For the dirt basket of a pool cleaner, design the top that closes it and by which the owner lifts it out.

Heights are from the basket's upper edge. The opening is 74 x 200 mm with 6 mm corners. Round it runs a rim, 84 x 210 mm outside and 2.5 mm thick, free underneath. The robot's own cover, when shut, passes 35 mm above the edge at the middle. It should keep the basket from rising off its seat, so the top must reach almost to it. At the two short ends there is room out to 118 mm from the middle, but from 10 mm above the edge upward only to 110 mm, since the cover's hinges lie there.

Full and wet, the basket weighs 2 kg. Opening should take a fingertip at each end and less than 10 N. Water leaves through this face too, and dirt of 200 µm must stay in. It sees chlorine, sun and wet hands. Yearly need: 30,000.

One moulding does three jobs here: filter, handle and catch. PP suits the catch, because it bends often without cracking. It must be a grade stabilised against sunlight, in which plain PP turns brittle.

A rib runs from end to end and rises to 33.4 mm in the middle, 1.6 mm under the robot's cover. A rib only 0.1 mm under it could keep the cover from shutting, since the heights of basket, rib and cover together stray by some 0.5 mm. But a bare gap of 1.6 mm would let the basket rise off its seat. So the cover's designer is asked to stick a strip of soft closed-cell EPDM foam under the cover, above the rib: 3 mm thick, 10 mm wide and 90 mm long. The cover slopes there by some 29 degrees, so the rib's top, 2.2 mm wide, squeezes the strip to 1.4 mm at one edge and 2.5 mm at the other. With the heights 0.5 mm out either way, the strip still holds the basket down and the rib stays clear of the cover. An opening of 84 x 22 mm in the rib takes four fingers. The bar above it is 6.5 mm high, and 2 kg bend it at about 13 MPa, less than half of PP's yield stress.

At each end of the rib hangs a hook, 24 mm wide, 2 mm thick at its top and 2.5 mm at the barb. It springs from 17 mm above the edge, so about 20 mm of it can bend, and the rib's neck that carries it, 7 mm high and 2.5 mm thick, gives a little too. The barb reaches 1.4 mm under the rim. Pulling the tab at its foot by about 7 to 8 N frees it, at roughly 1 % strain. A short hook would be far stiffer.

The plate is 2.2 mm thick. It is moulded over one panel of 180 µm nylon mesh, with eight windows. A shallow rim under it enters the opening with 0.3 mm of play.

The model, in CadQuery:

```python
"""Basket lid. It lies on z = 0. The grip's rib carries a long hook at each end; a fingertip under its tab frees it at about 8 N."""

import cadquery as cq

WALL = 2.5
DRAFT = 0.7
SIDES = (-1, 1)
BASKET_L = 78
BASKET_W = 204
BASKET_WALL = 2
MESH_T = 0.3

BASKET_R = 8
BASKET_RIM = 3
BASKET_LID_T = 2.2
MESH_LAP = 3
LID_MESH = (BASKET_L - 12, BASKET_W - 12)

HOOK_W, ARM_T, ARM_TOP, ARM_NECK, BARB, BARB_Z = 24, 2, 24, 7, 1.4, -WALL - 0.2
ARM_Y, BARB_GAP = BASKET_W / 2 + BASKET_RIM + 0.3, 3
THUMB_Y, THUMB_Z = ARM_Y + 7, BARB_Z - 9
GRIP_H = 33.4  # the robot's cover, when shut, keeps the basket on its seat by a 3 mm foam strip, squeezed on the grip
RIB_END = [(BASKET_W / 2, BASKET_LID_T), (BASKET_W / 2 + 1, ARM_TOP - ARM_NECK)]

end, tip = BASKET_W / 2, ARM_Y - 0.3 - BARB
rib = [(end, 1), *RIB_END, (ARM_Y + 1, ARM_TOP - ARM_NECK), (ARM_Y + 1, ARM_TOP), (62, ARM_TOP), (48, GRIP_H)]
arm = [
    (ARM_Y, BARB_Z),
    (ARM_Y, BARB_Z - 3.2),
    (THUMB_Y - 1.6, THUMB_Z),
    (THUMB_Y, THUMB_Z),
    (THUMB_Y, THUMB_Z + 1),
    (ARM_Y + ARM_T + 0.55, BARB_Z - 2.4),
    (ARM_Y + ARM_T + 0.25, ARM_TOP),
    (ARM_Y + 0.27, ARM_TOP),
]
barb = [(tip, BARB_Z), (tip, BARB_Z - 0.6), (ARM_Y, BARB_Z - 3.2), (ARM_Y + 1, BARB_Z - 3.2), (ARM_Y + 1, BARB_Z)]

# Hook: an arm with two barbs, its sides drafted toward the top
hook = cq.Workplane("YZ", origin=(-HOOK_W / 2, 0, 0)).polyline(arm).close().extrude(HOOK_W)
for side in SIDES:
    hook = hook.union(
        cq.Workplane("YZ", origin=(side * BARB_GAP, 0, 0))
        .polyline(barb)
        .close()
        .extrude(side * (HOOK_W / 2 - BARB_GAP))
    )
hook = hook.intersect(
    cq.Workplane("XY", origin=(0, ARM_Y, THUMB_Z))
    .rect(HOOK_W, 2 * ARM_Y)
    .extrude(ARM_TOP - THUMB_Z, taper=0.55)
)

# Plate, with a recess for the mesh and windows with bars of 6 between them
plate = (
    cq.Workplane("XY")
    .box(BASKET_L + 2 * BASKET_RIM, 2 * end, BASKET_LID_T, centered=(True, True, False))
    .edges("|Z")
    .fillet(9)
)
recess = cq.Workplane("XY").box(*LID_MESH, MESH_T, centered=(True, True, False)).edges("|Z").fillet(2)
pitch_x, pitch_y = (LID_MESH[0] - 2 * MESH_LAP + 6) / 2, (LID_MESH[1] - 2 * MESH_LAP + 6) / 4
windows = (
    cq.Workplane("XY")
    .rarray(pitch_x, pitch_y, 2, 4)
    .rect(pitch_x - 6, pitch_y - 6)
    .extrude(BASKET_LID_T)
    .edges("|Z")
    .fillet(3)
)

# Skirt that drops into the basket
skirt = (
    cq.Workplane("XY")
    .rect(BASKET_L - 2 * BASKET_R, BASKET_W - 2 * BASKET_R)
    .offset2D(BASKET_R - BASKET_WALL - 0.3)
    .extrude(3, taper=3)
    .cut(
        cq.Workplane("XY")
        .rect(BASKET_L - 2 * BASKET_R, BASKET_W - 2 * BASKET_R)
        .offset2D(BASKET_R - BASKET_WALL - 1.9)
        .extrude(3)
    )
    .rotate((0, 0, 0), (1, 0, 0), 180)
)

# Grip: a drafted rib with a window for the fingers
profile = (
    cq.Workplane("YZ", origin=(-3, 0, 0))
    .polyline(rib + [(-y, z) for y, z in reversed(rib)])
    .close()
    .extrude(6)
    .edges("|X")
    .filter(lambda e: abs(abs(e.Center().y) - 62) < 0.1)
    .fillet(10)
    .edges("|X")
    .filter(lambda e: abs(abs(e.Center().y) - 48) < 0.1)
    .fillet(6)
)
grip_window = (
    cq.Workplane("XY", origin=(0, 0, BASKET_LID_T + 3))
    .box(6, 84, GRIP_H - 6.5 - BASKET_LID_T - 3, centered=(True, True, False))
    .edges("|X")
    .fillet(5)
)
grip = (
    cq.Workplane("XY", origin=(0, 0, 1))
    .rect(3, 2 * (ARM_Y + 2))
    .extrude(GRIP_H - 1, taper=DRAFT)
    .intersect(profile)
    .cut(grip_window)
)

lid = (
    plate.union(skirt)
    .cut(recess)
    .cut(windows)
    .union(grip)
    .union(hook)
    .union(hook.rotate((0, 0, 0), (0, 0, 1), 180))
)

result = lid
```
